One of two piston rods in a small air cylinder; it drives and guides the tool plate. Distances run forward from the shoulder that the piston bears on.

- A 6 mm ball bushing runs on it between 7.5 and 56.5 mm, the balls directly on the rod. A lip seal is slid over its front end.
- The plate has a 6 mm hole and spans 72.5 to 80.5 mm. An M5 set screw presses on the rod at 76.5 mm. The rod must not project.
- Behind the shoulder, a piston stack 13 mm long has a 3.5 mm hole, countersunk at 90° to 4.3 mm. It must be fixed for good.
- A soft ring's inner bead, 5.3 mm inside, sits from 1.2 to 2 mm.
- Pull 250 N per stroke; at rest, 7 N across the tool face.
- 10 million strokes; 4,000 a year.

Balls running on the rod need a hard track, so it is bearing steel, turned, hardened along the track, ground and chromed. It is 5.96 mm before the chrome, which brings it to 6 mm.

The 3.47 mm tip stays soft. It is hollowed to 2.6 mm and flared into the piston's countersink, which needs neither nut nor thread. The thinnest ring is π/4 × (3.47² − 2.6²) = 4.15 mm², so 250 N gives 60 MPa.

A groove 1.1 mm wide and 5.3 mm in diameter takes the soft ring's bead.

The front end is at 80 mm, 0.5 mm inside the plate's face. A flat there, 0.5 mm deep and 4.6 mm long, seats the set screw and keeps any burr below the surface. Both its ends are 30° ramps, and the rod's end has the same lead-in, so the lip seal slides over without being cut.

The model, in OpenSCAD:

```openscad
// Rod A, drawn with its tip flared. The origin is the piston shoulder, and forward is -Z.

$fn = 96;

STROKE = 30;
ROD_NOMINAL = 6;
BREAK = 0.2;
CHAMFER = 0.3;
LEAD_ANGLE = 30;  // of the lead-in at the front end and the ramps of the flat
LEAD_RUN = 1 / tan(LEAD_ANGLE);
LEAD = CHAMFER * LEAD_RUN;
DRILL_POINT = 140;
RING_LAND = 1.2;
RING_T = 0.6;
ROD_COVER_L = 5.2;
BUSH_L = 19;
SPACER_BODY_L = 2.2;
NOSE_L = 3.3;
SPACER_L = SPACER_BODY_L + NOSE_L;
BUMPER_L = 2;
BEAD_BORE = 5.3;
PISTON_BORE = 3.5;
FRONT_PISTON_L = 2.5;
PISTON_HEAD_L = 6.3;
HUB_L = 4.2;
REAR_PISTON_L = HUB_L + PISTON_HEAD_L;
FLARE_D = 4.3;  // in a 90 degree countersink
FLARE_LIP = 0.25;
HOLLOW_D = 2.6;
HOLLOW_DEPTH = 1.2;
PLATE_T = 8;
PLATE_GAP = 9;
COVER_Z = RING_LAND + RING_T;
BUSH_Z = COVER_Z + ROD_COVER_L;
SPACER_Z = BUSH_Z + BUSH_L;
BUMPER_Z = SPACER_Z + SPACER_L + STROKE;
SHOULDER_Z = BUMPER_Z + BUMPER_L;
PLATE_Z = -PLATE_GAP - PLATE_T;
ROD_D = ROD_NOMINAL - 0.04;  // 6 g6 once it is chromed
TIP_D = PISTON_BORE - 0.03;
TIP_L = FRONT_PISTON_L + REAR_PISTON_L;
ROD_A_L = SHOULDER_Z - PLATE_Z - 0.5;  // ends just short of the tool face
COLLAR_L = 1.1;
BEAD_GROOVE_W = 1.1;
FLAT_DEPTH = 0.5;  // seat of the set screw on rod A, with a ramp at each end for the rod seal
FLAT_L = 4.6;
FLAT_Y = FLAT_DEPTH - ROD_D / 2;
FLAT_Z = PLATE_Z + PLATE_T / 2 - SHOULDER_Z;

// Length of a drill's cone.
function point_length(d) = d / 2 / tan(DRILL_POINT / 2);

// Half section of a round piece from [diameter, z] points.
module half_section(points) {
    polygon([for (p = points) [p[0] / 2, p[1]]]);
}

// From the plate end, with its lead-in for the rod seal, past the bumper's groove to the root of the tip.
function rod_outline(length) =
    let (groove = -COLLAR_L - BEAD_GROOVE_W)
    [
        [0, -length],
        [ROD_D - 2 * CHAMFER, -length],
        [ROD_D, LEAD - length],
        [ROD_D, groove],
        [BEAD_BORE, groove],
        [BEAD_BORE, -COLLAR_L],
        [ROD_D, -COLLAR_L],
        [ROD_D, -BREAK],
        [ROD_D - 2 * BREAK, 0],
        [TIP_D, 0]
    ];

// The drill's cone in the rod's tip.
function hollow_floor() =
    let (z = TIP_L - HOLLOW_DEPTH)
    [[HOLLOW_D, z], [0, z - point_length(HOLLOW_D)]];

module rod_section(length) {
    lip_d = FLARE_D - 2 * FLARE_LIP;
    lip_z = TIP_L + FLARE_LIP;
    flare = [
        [TIP_D, TIP_L - (FLARE_D - TIP_D) / 2],
        [FLARE_D, TIP_L],
        [lip_d, lip_z],
        [HOLLOW_D, lip_z - (lip_d - HOLLOW_D) / 2]
    ];
    half_section(concat(rod_outline(length), flare, hollow_floor()));
}

module flat_cutter() {
    depth = 2 * FLAT_DEPTH;
    outer = FLAT_L / 2 + depth * LEAD_RUN;
    translate([0, FLAT_Y, FLAT_Z])
        rotate([90, 0, 90])
            linear_extrude(height = 2 * ROD_D, center = true)
                polygon([
                    [-depth, -outer],
                    [0, -FLAT_L / 2],
                    [0, FLAT_L / 2],
                    [-depth, outer]
                ]);
}

difference() {
    rotate_extrude() rod_section(ROD_A_L);
    flat_cutter();
}
```
